On top of a lotion pump's cylinder, one piece guides the sliding rod, stops it at the top and keeps a loose threaded ring from coming off. Heights are from the cylinder's top end.

- Cylinder: 13.5 mm inside. Outside it is 15.8 mm, with a bead 16.5 mm across from −2 to −2.65 mm and a 45 degree face below that, back to 15.8 mm at −3 mm. Above the bead it tapers to 15.8 mm at the top end.
- The threaded ring has a 16.8 mm hole and its top at −5.8 mm. It must turn freely.
- The rod is 8 mm across. Its 10.6 mm flange must stop at −16.1 mm, pushed up by 7.6 N of spring.
- Lifting a full dispenser by its head raises the pull to 13 N.
- Around the cap is a sleeve, 21.5 mm inside. The pressed head comes down to +2.6 mm.
- Air must enter the cylinder while the rod is down, and be shut off at rest. A vent in the cylinder's wall lies at −13 mm.
- No glue; 200,000 a year.

A snap fit answers the ban on glue. The cap is moulded in PP, with an inner ridge that catches under the cylinder's bead by 0.35 mm. The ridge has a 45 degree face so that it strips off its core. That is a compromise: the snap's 13 N must be proved on samples.

The skirt is 19 mm across, wider than the ring's hole, and ends 0.5 mm above the ring, so the ring is trapped but turns.

The 1.6 mm deck and the first stretch of a central tube form a bearing 2.5 mm long, with 0.1 mm of play a side on the rod. Below that the bore widens with its draft. The tube reaches down to −16.1 mm, where its end stops the flange.

A groove, about 1.8 mm wide and 0.5 mm deep at the bearing, runs down the tube and lets air past the rod. At rest the flange covers its lower end and shuts it.

The part in OpenSCAD (millimetres):

```openscad
// Retaining cap. Snaps tight on the housing; its deck guides the stem and its tube stops it. Origin: the underside of the deck.

$fn = 96;
eps = 0.01;

WALL = 1.2;
ROOT_R = 0.3;
DRAFT_ANGLE = 0.5;
DRAFT = tan(DRAFT_ANGLE);
DECK = 1.6; // thickness of the deck, which carries the rod's pull
GRIP = 0.1; // interference a side on the cylinder, which keeps the snap tight
LEAD_IN = 0.4;
BARREL_D = 15.8;
TOP_H = 9;
// bead for the retaining cap
SNAP = 0.35;
SNAP_UP = 6;
SNAP_LAND = 1;
CAP_D = 19;
CAP_SKIRT = 5.3;
CAP_TUBE_L = 16.1;
CAP_PLAY = 0.1;
CAP_LAND = 2.5;
// in the cap
AIR_GROOVE_W = 2;
AIR_GROOVE_H = 0.5;
STEM_D = 8;
STEM_FLANGE_D = 10.6;

r = CAP_D / 2;
barb = BARREL_D / 2 - GRIP;
guide = STEM_D / 2 + CAP_PLAY;
tube = STEM_FLANGE_D / 2;
catch = SNAP_UP - TOP_H;
lean = DRAFT * CAP_TUBE_L;
groove = AIR_GROOVE_W / 2;

function unit(v) = v / norm(v);

// Arc that rounds the corner p between its neighbours a and b
function fillet(a, p, b, radius, steps = 24) =
    let (
        u = unit(a - p),
        v = unit(b - p),
        half = acos(u * v) / 2,
        centre = p + unit(u + v) * radius / sin(half),
        start = p + u * radius / tan(half) - centre,
        from = atan2(start.y, start.x),
        sweep = -sign(cross(u, v)) * (180 - 2 * half)
    )
    [for (i = [0:steps])
        let (angle = from + sweep * i / steps)
        centre + radius * [cos(angle), sin(angle)]];

module profile() {
    polygon(concat(
        [
            [guide, DECK], [guide, DECK - CAP_LAND],
            [guide + lean, -CAP_TUBE_L], [tube, -CAP_TUBE_L],
        ],
        fillet([tube, -CAP_TUBE_L], [tube + lean, 0], [barb + SNAP / 2, 0], ROOT_R),
        [
            [barb + SNAP / 2, 0], [barb + SNAP, catch + SNAP_LAND],
            [barb + SNAP, catch + SNAP], [barb, catch], [barb, catch - SNAP_LAND],
            [barb + LEAD_IN, -CAP_SKIRT], [r, -CAP_SKIRT],
        ],
        fillet([r, -CAP_SKIRT], [r - lean, DECK], [guide, DECK], WALL)
    ));
}

// Air groove down the tube; at rest the stem's flange shuts its lower end
module air_groove() {
    translate([guide + AIR_GROOVE_H - groove, 0, -CAP_TUBE_L - eps])
        cylinder(h = CAP_TUBE_L + DECK + 2 * eps, r1 = groove + lean, r2 = groove);
}

module cap() {
    difference() {
        rotate_extrude() profile();
        air_groove();
    }
}

cap();
```
